Needed: 750 a year of the rear closure for an oil-filled underwater thruster, where the propeller shaft leaves. Distances run aft from the housing's rear face.

- The housing has a 40 mm bore and M2.5 threads on a 45 mm circle, every 45 degrees. Four hold this part; the other four also hold the duct.
- Rear bearing, 19 mm outside and 6 wide, from -5 to 1 mm. It must slide, pushed forward by a wave spring behind it. The spring clings in a 19 mm bore, which runs on 1 mm behind the bearing.
- Shaft, 8 mm. Its lip seal, 16 mm outside and 5 wide, starts at 2.5 mm.
- Oil inside stands up to 1.5 bar above the sea.
- The duct's hub seats at 3 mm and is centred on a 28 mm diameter, up to 10 mm.
- The duct must come off without opening the oil space.
- Sea water.

Bearing, spring and shaft seal share one axis, so I turn all their seats in one piece of aluminium 6061-T6, then drill and anodise it.

The bores step down from the inside: 19 mm for bearing and spring, then 16 mm for the seal, then a 9 mm hole for the shaft. The seal therefore goes in from the oil's side, and the oil presses it against a 2.5 mm end wall. Fitted from outside, it would be pushed out by the same pressure. The bearing's bore has 0.01 mm of play, so the spring can move it. That bore must be masked for anodising: a coat 0.01 mm thick grows 0.005 mm inward on each side and would take up all the play. Lying in oil, the bore needs no coat.

A spigot 5.5 mm long carries the O-ring in the housing's bore. The 3 mm flange has eight clearance holes. Four screws hold the tail alone, and the duct's four pass through the rest, so the pod stays shut when the duct comes off. A 28 mm boss, 7 mm long, centres the duct's hub and gives the seal its depth.

The part in build123d (millimetres):

```python
"""Thruster tail. The shaft seal goes in from the oil's side, and the oil presses it against the end wall. z runs aft, and the housing's rear face lies at z = 68."""

import math
from build123d import *

POD_R, POD_L, STATOR_R, POD_SCREW_R = 25, 68, 20, 22.5
REAR_BEARING_Z = 63
SHAFT_SEAL_Z = 70.5
TAIL_END = 78
BEARING_SLIP, WAVE_GAP = 0.01, 1  # outer rings slide in their seats (H6)
CAP_FLANGE = 3
SPIGOT = 5.5
NOZZLE_Z = 71
CLEAR = {2: 2.4, 2.5: 2.9, 3: 3.4, 4: 4.5, 5: 5.5, 6: 6.6}
GROOVE_W = 2.65
GROOVE_DEPTH = 1.5
Z = Vector(0, 0, 1)
CUT = Mode.SUBTRACT
ON = (Align.CENTER, Align.CENTER, Align.MIN)


def outline(corners, on=Plane.XY):
    """A sketch through corners (u, v); a third number rounds that corner, or chamfers it if negative."""
    with BuildSketch(on) as sketch:
        Polygon(*[c[:2] for c in corners], align=None)
        for u, v, *size in corners:
            if size:
                corner = sketch.vertices().sort_by_distance((u, v, 0))[0]
                fillet(corner, size[0]) if size[0] > 0 else chamfer(corner, -size[0])
    return sketch.sketch


def turned(*corners, mode=Mode.ADD):
    """Revolves a profile of (radius, z) about z."""
    revolve(outline(corners, Plane.XZ), Axis.Z, mode=mode)


def rods(points, way, d, length, mode=Mode.ADD):
    with Locations(*[Plane(p, z_dir=way) for p in points]):
        Cylinder(d / 2, length, align=ON, mode=mode)


def holes(points, way, d, depth):
    rods(points, way, d, depth, CUT)


def ring_groove(radius, z, depth=GROOVE_DEPTH, width=GROOVE_W):
    turned((radius - depth, z - width / 2), (radius + 1, z - width / 2), (radius + 1, z + width / 2), (radius - depth, z + width / 2), mode=CUT)


def polar(radius, angle):
    return radius * math.cos(math.radians(angle)), radius * math.sin(math.radians(angle))


def circle_of(radius, count, start=0):
    return [polar(radius, start + 360 * k / count) for k in range(count)]


def level(points, z):
    return [(x, y, z) for x, y in points]


CAP_SCREWS, DUCT_SCREWS = circle_of(POD_SCREW_R, 4, 45), circle_of(POD_SCREW_R, 4)

front, seat, wall, bore = POD_L - SPIGOT, REAR_BEARING_Z + 6 + WAVE_GAP, SHAFT_SEAL_Z + 5, (19 + BEARING_SLIP) / 2
with BuildPart() as part:
    turned((bore, front, -0.3), (STATOR_R - 0.03, front, -0.4), (STATOR_R - 0.03, POD_L), (POD_R, POD_L, -0.3), (POD_R, NOZZLE_Z, -0.3), (14, NOZZLE_Z), (14, TAIL_END, -0.8), (4.5, TAIL_END, -0.4),
           (4.5, wall), (8, wall), (8, SHAFT_SEAL_Z), (8.2, seat), (bore, seat))  # seats of an 8 x 16 x 5 seal and a 698 bearing
    ring_groove(STATOR_R, POD_L - SPIGOT / 2 + 0.2)
    holes(level(CAP_SCREWS + DUCT_SCREWS, POD_L), Z, CLEAR[2.5], CAP_FLANGE)

result = part.part
```
